The hinge of a prosthetic knee needs its axle. Positions are measured sideways from the middle.

- Two cheeks of an aluminium frame, bored 10 mm, stand from 23.5 to 28.5 on each side. Outside them is a recess 18 mm across and 4 mm deep, closed by a plug.
- Two spherical bearings, 10 mm bore, have inner rings from 14 to 23. A spacer tube fills the gap between the rings, and a 0.5 mm shim lies between each ring and its cheek.
- The axle has to draw cheeks, shims, rings and spacer tight together, so that the rings don't turn on it.
- Load: 10 kN at worst, shared by the two bearings, and three million lighter steps.
- Sweat and splashes reach it.
- It must come out sideways for service.
- 1,200 are needed a year.

Each bearing pushes with 5 kN at 18.5 mm from the middle, and the cheek answers at about 26 mm. The bending moment is 5 kN x 7.5 mm = 37.5 N m. A 10 mm axle with M5 threads in its ends has a section modulus of about 92 mm³, so it sees some 410 MPa. That rules out soft stainless steel; 420, hardened through, has ample strength and resists sweat.

The axle is turned, drilled, tapped, hardened and ground to 9.99 mm, to slide through bearings and cheeks. Its length is 56.9 mm, 0.05 mm short of the recess floor at each end. The washers under the M5 end screws therefore press on the cheeks, and the whole stack is nipped. One 4.2 mm hole right through is the tapping drill for both threads, each 11 mm deep. Chamfers of 0.5 mm lead it in.

The model, in build123d:

```python
"""Knee axle, drawn upright: z runs sideways through the knee, from its middle."""

from build123d import *

LEAD_IN = 0.5
AXLE_D = 10
JOURNAL_PLAY = 0.01
CHEEK_OUT = 32.5
PLUG_DEPTH = 4
AXLE_LENGTH, AXLE_TAP, AXLE_BORE = 2 * (CHEEK_OUT - PLUG_DEPTH) - 0.1, 11, 4.2
AXLE_OUT = [(0, -AXLE_LENGTH / 2), (AXLE_D - JOURNAL_PLAY, -AXLE_LENGTH / 2, LEAD_IN), (AXLE_D - JOURNAL_PLAY, AXLE_LENGTH / 2, LEAD_IN), (0, AXLE_LENGTH / 2)]


def corners(outside, inside=()):
    """A turned section as one closed run of (radius, z, radius of the arc that ends there), its chamfers cut."""
    arc = lambda p: p[2][1] if len(p) > 2 and isinstance(p[2], tuple) else 0
    back = list(inside)[::-1]
    run = [(p, arc(p)) for p in outside] + [(p, -arc(back[k - 1]) if k else 0) for k, p in enumerate(back)]
    spots, out = [Vector(p[0] / 2, p[1]) for p, _ in run], []
    for k, (p, radius) in enumerate(run):
        if len(p) > 2 and not isinstance(p[2], tuple):
            cuts = [spots[k] + (q - spots[k]).normalized() * p[2] for q in (spots[k - 1], spots[(k + 1) % len(run)])]
            out += [(c.X, c.Y, 0) for c in cuts]
        else:
            out.append((spots[k].X, spots[k].Y, radius))
    return out


def half_section(outside, inside=()):
    """The sketch that a turned piece is revolved from."""
    run = corners(outside, inside)
    with BuildSketch(Plane.XZ) as sketch:
        with BuildLine():
            for a, b in zip(run, run[1:] + run[:1]):
                RadiusArc(a[:2], b[:2], b[2]) if b[2] else Line(a[:2], b[:2])
        make_face()
    return sketch.sketch


DOWN = (Align.CENTER, Align.CENTER, Align.MAX)
OVER = Rot(0, 180, 0)

with BuildPart() as axle:
    revolve(half_section(AXLE_OUT), Axis.Z)
    with Locations(Pos(0, 0, AXLE_LENGTH / 2), Pos(0, 0, -AXLE_LENGTH / 2) * OVER):
        Cylinder(2.5, AXLE_TAP, align=DOWN, mode=Mode.SUBTRACT)
    Cylinder(AXLE_BORE / 2, AXLE_LENGTH, mode=Mode.SUBTRACT)

result = axle.part
```
